Eight spring contacts in a network jack need a part that locates their roots while their tails are soldered into a circuit board directly behind it, and that afterwards passes a 200 N push from the board to the jack's frame. From the board's centre, the roots, 0.8 mm wide and 0.4 mm thick, stand at x = -2.55, 0.51 and 3.57 mm at 1.6 mm below, ±1.53 mm at 2.5 mm below, and -3.57, -0.51 and 2.55 mm at 3.4 mm below. Eight other soldered tails project 0.5 mm from the board's front at x = ±1.3 and ±3.8 mm, 5 mm above and below; the frame's pocket is 11.4 x 14.4 mm, its shoulders bear beyond 6.4 mm above and below, and 500,000 parts a year must meet V-0.

Solder heat reaches this piece through the contacts, so I choose V-0 PBT with 30 % glass, which keeps its shape at temperatures where polycarbonate softens. It is a plain moulded plate, 11.2 x 14.2 x 1.3 mm, with every feature along the pull.

The eight seats are 0.74 x 0.37 mm for roots of 0.80 x 0.40 mm. That squeeze holds the contacts square until they are soldered.

On the board side, eight round pockets, 1.5 mm across and 0.7 mm deep, clear the other solder joints, so the plate lies flat on the board. They leave a 0.6 mm floor between the joints and the frame side.

A 0.25 mm chamfer round the front leads the plate into its pocket. It still leaves 0.45 mm bearing on each shoulder: 200 N over 2 x 0.45 x 10.7 mm is about 21 MPa.

The part in FreeCAD (millimetres):

```python
"""Contact carrier.

x and z are measured from the board's centre, z upward; y runs rearward from the jack's face, 15 mm in front of the board.
"""

import FreeCAD as App
import Part
from FreeCAD import Vector

GRIP = 0.03
LEAD_IN = 0.25
PINS, PIN_PITCH = 8, 1.02
PIN_X = {pin: (pin - (PINS + 1) / 2) * PIN_PITCH for pin in range(1, PINS + 1)}
CONTACT_T = 0.4
ROOT_W = 0.8
CONTACTS = {"Over contact": ((1, 4, 7), PIN_PITCH, -1.6),  # pins, jog, tail_z: each root stands aside from its pin's PIN_X by jog
            "Straight contact": ((3, 6), 0, -2.5),
            "Under contact": ((2, 5, 8), -PIN_PITCH, -3.4)}
TAILS = {pin: (PIN_X[pin] + jog, tail_z) for pins, jog, tail_z in CONTACTS.values() for pin in pins}
CARRIER_Y, CARRIER_T, SOLDER_D, SOLDER_H = 13.7, 1.3, 1.5, 0.7
BOARD_W = 11.2
BOARD_H = 14.2
BOARD_R = 0.5
BOARD_Y = CARRIER_Y + CARRIER_T
IDC_X = (-3.8, -1.3, 1.3, 3.8)
ROW_Z = 5
IDC_PLACES = [(x, z) for z in (ROW_Z, -ROW_Z) for x in IDC_X]


def block(x, z, width, height):
    """A block through the carrier's thickness, centred on x and z."""
    return Part.makeBox(width, CARRIER_T, height, Vector(x - width / 2, CARRIER_Y, z - height / 2))


carrier = block(0, 0, BOARD_W, BOARD_H)
carrier = carrier.makeFillet(BOARD_R, [e for e in carrier.Edges if e.BoundBox.YLength > CARRIER_T / 2])
front = min(carrier.Faces, key=lambda f: f.CenterOfMass.y)
carrier = carrier.makeChamfer(LEAD_IN, front.Edges)

# seats, tight on the contacts' wide roots, which stop on the board
seats = [block(x, z, ROOT_W - 2 * GRIP, CONTACT_T - GRIP) for x, z in TAILS.values()]

# room for the solder joints of the eight other tails
solder_room = [
    Part.makeCylinder(SOLDER_D / 2, SOLDER_H, Vector(x, BOARD_Y, z), Vector(0, -1, 0))
    for x, z in IDC_PLACES
]

result = carrier.cut(seats + solder_room)
Part.show(result)
```
